- Holds one corner of a desktop engraver's base square. A side rail stands on a cross rail there, and their faces finish flush in one upright plane.
- Datum: the point on the cross rail's face that lies under the side rail's centreline, at mid-height of the cross rail.
- Cross rail: 20 mm high, with a slot for sliding M5 nuts along its mid-height. It ends 15.5 mm outward of the datum and runs on inward.
- Side rail: 20 mm wide, its end showing two tapped M5 bores 20 and 40 mm above the datum.
- The table is 25 mm below the datum, and the rail's underside 10 mm below it.
- Someone may lift the machine by one corner: 40 N in any direction.
- The builder squares the frame before final tightening.
- Indoors; 12,000 a year.

Two flush faces can be joined by one flat plate, so this is laser cut from 8 mm clear acrylic with no bend or thread.

Four 5.8 mm holes make an L: two over the cross rail's slot, 20 mm apart, and two over the side rail's bores. A pair in each rail stops either from turning on a single screw. The 0.8 mm of play round an M5 screw lets the builder true the diagonals.

I tighten to 0.4 N m, about 400 N a screw. That puts 13 MPa under a bare head. Friction of 0.3 at one pair then holds 240 N, against 40 N.

The plate is 50 mm wide at the foot and 70 mm high. Its lower edge is level with the rail's underside and its outer edge stays 0.5 mm inside the cross rail's end. Above the cross rail the inner edge slopes in to a width of 25 mm, in line with the side rail's inner face. Corners have a 2 mm radius.

The model, in build123d:

```python
"""Corner plate. The origin lies at mid-thickness, 4 mm straight out from the datum on the cross rail's face; x runs inward along that rail, y up."""

from build123d import *

GRID = 20
M3, M5 = 3, 5
CLEAR = {M3: 3.4, M5: 5.8}
PLATE_T = 8  # sheet sorted to 7.7 to 8.3, so that no screw bottoms
PLATE_R = 2
CORNER_W, CORNER_H, CORNER_TOP_W = 50, 70, 25
CORNER_EDGE = 15  # from the upright edge to the row of holes
CORNER_HOLES = [(0, 0), (GRID, 0), (0, GRID), (0, 2 * GRID)]


def plate_outline(points):
    with BuildSketch() as outline:
        Polygon(*points, align=None)
        fillet(outline.vertices(), PLATE_R)
    return outline.sketch


left, bottom = -CORNER_EDGE, -GRID / 2
with BuildPart() as plate:
    with BuildSketch():
        add(plate_outline([(left, bottom), (left + CORNER_W, bottom), (left + CORNER_W, bottom + GRID),
                           (left + CORNER_TOP_W, bottom + CORNER_H), (left, bottom + CORNER_H)]))
        with Locations(*CORNER_HOLES):
            Circle(CLEAR[M5] / 2, mode=Mode.SUBTRACT)
    extrude(amount=PLATE_T / 2, both=True)

result = plate.part
```
